Each solenoid valve in our nitrogen flow controllers is set by hand to open at the right current. This part does it: it carries the coil's flux from the housing towards a fixed core, across an air gap that the fitter can change.

Heights are in mm from the top face of the core, which is 9.5 across. The usual gap is 0.2. It must adjust from 0 to 1.7 and then stay put. The part stands in the coil's bore, 10.4 at its narrowest. The steel housing's end wall begins at 26.4 and has an M8×1 thread right through to 40.4. A thin M8×1 nut, 4 high, locks on top with 2 N·m.

The fitter sets it from above with a screwdriver, with the solenoid already on the valve. The part can be put into the housing from below beforehand. It stays outside the gas, in room air at 0 to 50 °C, beside a coil giving off up to 2.5 W. Yearly quantity is 3,000.

Flux needs an iron path and the shape is round, so this is turned from free-cutting steel. Nickel plating keeps it from rusting, and is allowed because no gas reaches it.

The lower end is a pole 9.8 across and 24.7 long. It covers the whole of the 9.5 core and clears the coil's bore by 0.3 all round. At the usual 0.2 gap its shoulder is 1.5 below the housing's end wall, which gives the upward travel. The shoulder also stops it from being screwed out through the top.

Above it is an M8×1 stem. One turn moves the pole by 1, so a tenth of a turn changes the gap by 0.1. A neck 6.7 across and 2 long lets the thread run out before the shoulder, so the pole can come right up to the wall.

The stem is 21 long. At the usual gap it stands 5.5 above the housing: 4 for the lock nut and 1.5 for the screwdriver slot, which stays in reach with the nut on.

CAD program (CadQuery, mm):

```python
"""Adjuster, way up as fitted. z = 0 is the pole's lower face, 0.2 above the core's top face at the usual gap.
HUB_TOP, SLEEVE_TOP, BOBBIN_Z and POLE_Z are heights from the valve block's top, 36 below the core's top face."""

import cadquery as cq

LEAD_IN = 0.7
HUB_TOP = 15
SLEEVE_TOP = 31
CORE_HEAD = 5
WASHER_T = 5
BOBBIN_L = 42
BOBBIN_PLAY = 0.4
BOBBIN_Z = HUB_TOP + WASHER_T + BOBBIN_PLAY
POLE_D = 9.8
STEM_D = 8
STEM_L = 21
STEM_NECK = 6.7
STEM_RELIEF = 2
DRIVE_W = 1.5
DRIVE_H = 1.5
DRY_GAP, GAP_ROOM = 0.2, 1.5  # the adjuster's travel down and up; it sets the opening current
POLE_Z = SLEEVE_TOP + CORE_HEAD + DRY_GAP
POLE_L = BOBBIN_Z + BOBBIN_L - GAP_ROOM - POLE_Z

neck, stem, z, top = STEM_NECK / 2, STEM_D / 2, POLE_L + STEM_RELIEF, POLE_L + STEM_L

result = (
    cq.Workplane("XZ")
    .polyline([
        (0, 0), (POLE_D / 2, 0), (POLE_D / 2, POLE_L), (neck, POLE_L), (neck, z), (stem, z), (stem, top - LEAD_IN),
        (stem - LEAD_IN, top), (0, top),
    ])
    .close()
    .revolve(360, (0, 0), (0, 1))
    .cut(cq.Workplane("XY", origin=(0, 0, top)).box(POLE_D, DRIVE_W, 2 * DRIVE_H))
)
```
